This part carries one end of a paper punch's lever and stops it both ways. We need 400,000 a year, two per punch. Measure y from the punch's front and z from the desk.

It stands against the base's end flange, on two 3 mm rivets at y 31 and 51, z 5.7. The base's 2 mm deck, top at z 13, reaches over it from y 1.7 to 9. The deck's front edge is turned down ahead of this part and fills y 1.7 to 3.7. The chip tray's floor lies underneath, up to z 1.2. Paper lies on the deck and runs back to y 22, and long pages pass right through this part. A guide strip passes below z 2.4 at y 11 to 23, between two cheeks of the tray that rise to z 2.55 and take up y 9.6 to 24.4 with it.

The lever turns on a 5 mm rod at y 8, z 27, from 27 degrees up to 13 down. Its underside is 5.8 mm above the pivot. At rest its front edge is at y 0.3, z 21.2. A 6 mm bar in it, 7.8 mm behind the pivot and 0.3 above, must swing freely.

The rod pulls up with 510 N. Sideways there is 3.4 mm.

Paper has to pass through a piece that is pulled upward, which makes it a C. I blank it from 3 mm S355 plate, drill the pivot hole and coat it.

The throat opens to z 14.6 and ends at y 23, 1 mm behind the paper. The lower jaw reaches forward under the deck's front corner, so the deck holds it down as well as the rivets.

Above the throat a gullet clears the bar, at its lowest, by 0.5 mm underneath and 0.27 mm in front. The jaw is the weakest place, loaded 15 mm ahead of its root: 510 × 15 / (3 × 8² / 6) = about 240 MPa, against a 355 MPa yield.

A chin at the front meets the lever's edge at rest. The top of the back, from y 30 to 40, slopes 13 degrees to the rear, so the lever lands flat on it. Rivet holes are 3.3 mm and the pivot hole 5.3 mm, for easy assembly.

The model, in FreeCAD:

```python
"""Upright."""

from math import cos, radians, sin, tan

import FreeCAD as App
import Part
from FreeCAD import Vector

PIN_Y, MARGIN = 16, 6
LEVER_T = 1.5
LEVER_FRONT = -6.2
LEVER_TOP = 7.3
SKIRT_H = 9
SKIRT_FLARE = 20
EYE_R = 5.5
RIB_DEPTH = 2.5
PIVOT_Y, PIVOT_Z, REST_ANGLE = 8, 27, 27
SWING = 40
BAR_D = 6
BAR_Y = 7.8
BAR_Z = LEVER_TOP - RIB_DEPTH - LEVER_T - BAR_D / 2
WALL = 1.2
DECK_Z = 13
BASE_FRONT = 1.7
BASE_T = 2
BASE_R = 0.8 * BASE_T
END_STEP = 25.5
END_REAR = 56
END_CLEAR_Z = 3
UPRIGHT_T, NOSE_R, NOSE_AHEAD, CHIN_H, THROAT_Z, STOP_Y, STOP_L, COAT = 3, 5.1, 0.7, 3, 14.6, 40, 10, 0.06
RIVET_D = 3
RIVET_YS = (31, 51)
RIVET_Z = 5.7
RIVET_PLAY = 0.3
PIVOT_D = 5
PIVOT_PLAY = 0.3
LEVER_PLACE = App.Placement(Vector(0, PIVOT_Y, PIVOT_Z), App.Rotation(Vector(1, 0, 0), REST_ANGLE))


def pin_top(angle):
    """Height at which the drive bar bears on the pins, with the lever at this angle."""
    return PIVOT_Z + BAR_Y * sin(radians(angle)) + BAR_Z * cos(radians(angle)) - BAR_D / 2


PIN_TOP = pin_top(REST_ANGLE)
STROKE = PIN_TOP - pin_top(REST_ANGLE - SWING)


def on_lever(y, z):
    """Where a point of the lever lies at rest."""
    return tuple(LEVER_PLACE.multVec(Vector(0, y, z)))


def skirt_y(z, inset=0):
    """Where the skirt's face lies at height z of the lever, inset from its outside."""
    return LEVER_FRONT - (LEVER_TOP - z) * tan(radians(SKIRT_FLARE)) + inset / cos(radians(SKIRT_FLARE))


def upright_corners():
    """Outline as (y, z, radius). At rest the skirt's edge stands on the chin, the drive bar swings in the gullet,
    the stroke ends on the back, and the lower jaw bears under the deck's front corner, coat on coat."""
    hem, low = LEVER_TOP - SKIRT_H - 2 * COAT, radians(REST_ANGLE - SWING)
    chin = [(*on_lever(y, z)[1:], radius) for y, z, radius in (
        (skirt_y(hem) + 2.3, hem, 1), (skirt_y(hem) - 0.6, hem, 0.8), (skirt_y(hem) + 0.5, hem - CHIN_H, 2))]
    back = [(y, PIVOT_Z + (LEVER_TOP - LEVER_T + (y - PIVOT_Y) * sin(low)) / cos(low)) for y in (STOP_Y, STOP_Y - STOP_L)]
    nose, rear, floor = PIVOT_Y - NOSE_AHEAD, PIVOT_Y + BAR_Y + BAR_D / 2 + 0.5, PIN_TOP - STROKE - 0.5
    gullet = [(rear, back[1][1], 2), (rear, floor, BAR_D / 2), (nose + NOSE_R, floor, BAR_D / 2),
              (nose + NOSE_R, PIVOT_Z + NOSE_R, NOSE_R), (nose - NOSE_R, PIVOT_Z + NOSE_R, NOSE_R - 0.5)]
    throat, toe, under = PIN_Y + MARGIN + 1, BASE_FRONT + BASE_T + 0.7, DECK_Z - BASE_T - 2 * COAT
    jaw = [(PIVOT_Y + EYE_R, THROAT_Z, 4), (throat, THROAT_Z, 1.7), (throat, under, 1.7), (toe, under, BASE_R), (toe, END_CLEAR_Z, 2),
           (END_STEP, END_CLEAR_Z, 0.8), (END_STEP, WALL, 0.8)]
    return [(END_REAR, WALL, 1), (END_REAR, DECK_Z + 2, 4), (*back[0], 4), (*back[1], 0), *gullet, *chin, *jaw]


points = [Vector(0, y, z) for y, z, radius in upright_corners()]
upright = Part.Face(Part.makePolygon(points + points[:1])).extrude(Vector(UPRIGHT_T, 0, 0))

holes = [Part.makeCylinder((PIVOT_D + PIVOT_PLAY) / 2, UPRIGHT_T, Vector(0, PIVOT_Y, PIVOT_Z), Vector(1, 0, 0))]
for y in RIVET_YS:
    holes.append(Part.makeCylinder((RIVET_D + RIVET_PLAY) / 2, UPRIGHT_T, Vector(0, y, RIVET_Z), Vector(1, 0, 0)))
upright = upright.cut(holes)

for y, z, radius in upright_corners():
    if radius:
        middle = Vector(UPRIGHT_T / 2, y, z)
        edge = min(upright.Edges, key=lambda e: e.CenterOfMass.distanceToPoint(middle))
        upright = upright.makeFillet(radius, [edge])

result = upright
Part.show(result)
```
